A toy quadcopter holds its height with a pressure sensor on its circuit board. Rotor draught and daylight under the canopy disturb the reading. We need something over the sensor that stops both but lets slow changes of air pressure through.

The sensor is 2.0 × 2.5 mm in plan and stands 0.95 mm above the board. From its centre the board's edge is 4.2 mm away. There is more than 10 mm free above the board. The sensor's port is on its top and must not be sealed. The only load is vibration from the motors; some damp gets in. The piece must stay put for the toy's life. Quantity: 60,000 a year, one in each toy.

Black open-cell polyurethane foam does both jobs: air seeps through it slowly, while gusts and light are stopped. It is also soft enough to give way over the sensor with little load on it. Pale foam this thin would let daylight through.

A plain square block is all the shape it needs, so it is die cut from 3 mm sheet. At 5 × 5 mm it overlaps the sensor by 1.5 mm on two sides and 1.25 mm on the others, which gives the adhesive a rim on the board all round. No glue goes over the port. The half width of 2.5 mm stays inside the board's edge at 4.2 mm. Above the sensor there are 3 − 0.95 = 2.05 mm of foam. A square can be stuck down in any of four positions, so the assembler need not turn it.

CAD program (build123d, mm):

```python
"""Barometer pad."""

import math
from build123d import *

DRAFT = 1
PAD_W = 5
PAD_T = 3


def tan(degrees):
    return math.tan(math.radians(degrees))


def rectangle(x, y, w, l):
    return [(x - w / 2, y - l / 2), (x + w / 2, y - l / 2), (x + w / 2, y + l / 2), (x - w / 2, y + l / 2)]


def inset(points, by):
    """The polygon with every side moved inward."""
    area = sum(a[0] * b[1] - a[1] * b[0] for a, b in zip(points, points[1:] + points[:1]))
    moved = []
    for before, here, after in zip(points[-1:] + points[:-1], points, points[1:] + points[:1]):
        u, v = (Vector(here) - Vector(before)).normalized(), (Vector(after) - Vector(here)).normalized()
        step = Vector(-u.Y - v.Y, u.X + v.X) * (math.copysign(1, area) * by / (1 + u.dot(v)))
        moved.append((here[0] + step.X, here[1] + step.Y))
    return moved


def outline(points, level, plane=Plane.XY, corner=0):
    wire = Wire.make_polygon([(u, v, level) for u, v in points])
    return plane * (Face(wire).fillet_2d(corner, wire.vertices()).outer_wire() if corner else wire)


def tapered(points, z0, z1, draft=DRAFT, corner=0, plane=Plane.XY):
    """A prism that has the outline at z0 and narrows toward z1 by the draft."""
    lean = abs(z1 - z0) * tan(draft)
    if not draft:
        return Solid.extrude(Face(outline(points, z0, plane, corner)), plane.z_dir * (z1 - z0))
    return Solid.make_loft([outline(points, z0, plane, corner), outline(inset(points, lean), z1, plane, corner)], ruled=True)


def block(w, l, z0, z1, x=0.0, y=0.0):
    return tapered(rectangle(x, y, w, l), z0, z1, 0)


with BuildPart() as part:
    add(block(PAD_W, PAD_W, 0, PAD_T))

result = part.part
```
